- Holds a piston rod to the moving front plate of a pneumatic slide, and pulls the plate back on the return stroke.
- Rod: M5, reaching 3.9 mm past the end of a collar's 8 mm neck. The nut tightens against that neck.
- The neck passes through a 4 mm web by a slot 8.6 mm wide, round at the top and open downward. The neck is 0.06 mm longer than the web is thick, so the rod can float 0.3 mm sideways.
- In front of the web is a pocket 19.5 mm wide and 5 mm deep. Nothing may stand out of it, and the tool comes from the front.
- Pull: 173 N at 10 bar.
- Needed: 6,000 a year, for shop air from -20 to +60 °C.

A standard M5 nut, 8 mm across flats, is narrower than the 8.6 mm slot and would bear on little more than its corners. This one is round and 14.8 mm across. It bears on about 72 mm² of web, so 173 N presses with 2.4 MPa, and it still floats freely in the 19.5 mm pocket.

It is 4 mm thick, which leaves its face about 1 mm inside the pocket. With no room for a spanner around it, a slot 2.5 mm wide and 1.5 mm deep across the front takes a forked driver. The rod's end fills the middle of the slot, so a plain blade can't enter. Behind the slot 2.5 mm of full thread remains.

The nut is turned and tapped from 11SMnPb30 bar, which cuts cleanly at this size, then slotted and zinc plated.

The model, in CadQuery:

```python
"""Coupling nut. Its slotted front face lies at z = 0, and z points back toward the collar's neck."""

import cadquery as cq

LEAD = 0.3  # chamfer round the nut's outer edges; the thread's mouth has NUT_MOUTH
ROD_THREAD = 5
NUT_D = 14.8
NUT_MOUTH = 0.5
NUT_T = 4
NUT_SLOT_W = 2.5
NUT_SLOT_DEPTH = 1.5

nut = (
    cq.Workplane("XY")
    .circle(NUT_D / 2)
    .extrude(NUT_T)
    .edges("%CIRCLE")
    .chamfer(LEAD)
    .faces("<Z")
    .workplane()
    .hole(ROD_THREAD)
    .faces("<Z")
    .edges(cq.selectors.RadiusNthSelector(0))
    .chamfer(NUT_MOUTH)
)

slot = cq.Workplane("XY").rect(NUT_SLOT_W, 2 * NUT_D).extrude(NUT_SLOT_DEPTH)
nut = nut.cut(slot)

result = nut
```
